The rear wall of a laboratory chiller has a large opening for service, and this plate covers it while warm air blows out through it. Points are (x,z) in mm from centre plane and floor.

- Opening: x ±166 from z 66 to 414, then x ±113 up to z 593.
- M4 nuts in the wall: (±109,603), (±129,421.5), (±177.5,333), (±177.5,106.5).
- Room outside the wall: side panels begin at x ±192, rivet heads reach z 52.2, the top cover's tabs begin at z 628. Above z 460, connections stand on the wall beyond x ±130. From 14 mm off the wall, the foam-wrapped hose tees on the positive side reach in to x 113.
- Drain valve behind the plate at (-102,160). Its lever reaches z 194 and 20 from the valve's axis. The user turns it and connects a hose with the plate in place.
- Up to 750 m³/h passes, all of it below a deck whose underside is at z 427. Except at the drain, no 12 mm test finger may enter.
- Yearly need: 1,500.

A flat sheet is enough here, because the wall behind supports it all round. I chose 1.2 mm steel DC01, cut on a turret punch and powder coated. The punch makes every air hole with one 8 mm square tool.

A square of 8 mm measures 11.3 mm across its corners, so a 12 mm finger stays out. At 10.44 mm pitch, bars of 2.4 mm remain and 59% of the field is open. The 988 holes below the deck add up to 0.063 m². Even if the whole 750 m³/h left here, it would pass at 0.208 / 0.063 = 3.3 m/s. All the holes lie within the wall's opening, so the wall blocks none.

The outline follows the stepped opening and laps it by at least 11 mm. Its upper part is 248 mm wide, which leaves the connections on the wall free on both sides. The hose tees overhang its edge at x 124 by 11 mm, with 12.8 mm between them and the plate. While they are fitted, the plate can't come straight off: its other side has to swing out first.

A window of 55 x 69 mm gives the hand room at the drain valve. It ends 18 mm above the lever, and its corners are rounded to 18 mm. Eight 4.8 mm holes take the M4 screws.

The part in CadQuery (millimetres):

```python
"""Access plate."""

import cadquery as cq

SIDES = (-1, 1)
CLEAR_M4 = 4.8
SKIN = 1.2
TAB_X = 109
MESH_HOLE, MESH_PITCH, MESH_Z = 8, 10.44, 74
MESH_COLUMNS, MESH_ROWS, MESH_UPPER_COLUMNS, MESH_LOWER_ROWS = 31, 50, 21, 33
ACCESS_HALVES, ACCESS_ZS, ACCESS_ROUND = (190, 124), (55, 429, 610), 2
ACCESS_SCREWS = [(s * x, z) for s in SIDES for x, z in ((TAB_X, 603), (129, 421.5), (177.5, 333), (177.5, 106.5))]
DRAIN_WINDOW_AT, DRAIN_WINDOW = (-107, 177.5), (55, 69, 18)


def stepped(halves, zs):
    """Corners of the plate's outline, which is narrower above a step."""
    right = [(halves[0], zs[0]), (halves[0], zs[1]), (halves[1], zs[1]), (halves[1], zs[2])]
    return right + [(-x, z) for x, z in right[::-1]]


MESH = [((column - MESH_COLUMNS // 2) * MESH_PITCH, MESH_Z + row * MESH_PITCH) for row in range(MESH_ROWS) for column in range(MESH_COLUMNS)
        if (row < MESH_LOWER_ROWS or abs(column - MESH_COLUMNS // 2) <= MESH_UPPER_COLUMNS // 2) and not (column < 8 and 7 <= row < 14)]

outline = cq.Workplane("XZ").polyline(stepped(ACCESS_HALVES, ACCESS_ZS)).close().val()
corners = [v for v in outline.Vertices() if (round(abs(v.X)), round(v.Z)) != (ACCESS_HALVES[1], ACCESS_ZS[1])]
outline = outline.fillet2D(ACCESS_ROUND, corners)

width, height, radius = DRAIN_WINDOW
window = cq.Workplane("XZ").center(*DRAIN_WINDOW_AT).rect(width, height).val()
window = window.fillet2D(radius, window.Vertices())

plate = (
    cq.Workplane("XZ")
    .newObject([outline, window])
    .toPending()
    .pushPoints(ACCESS_SCREWS)
    .circle(CLEAR_M4 / 2)
    .pushPoints(MESH)
    .rect(MESH_HOLE, MESH_HOLE)
    .extrude(SKIN)
)

result = plate
```
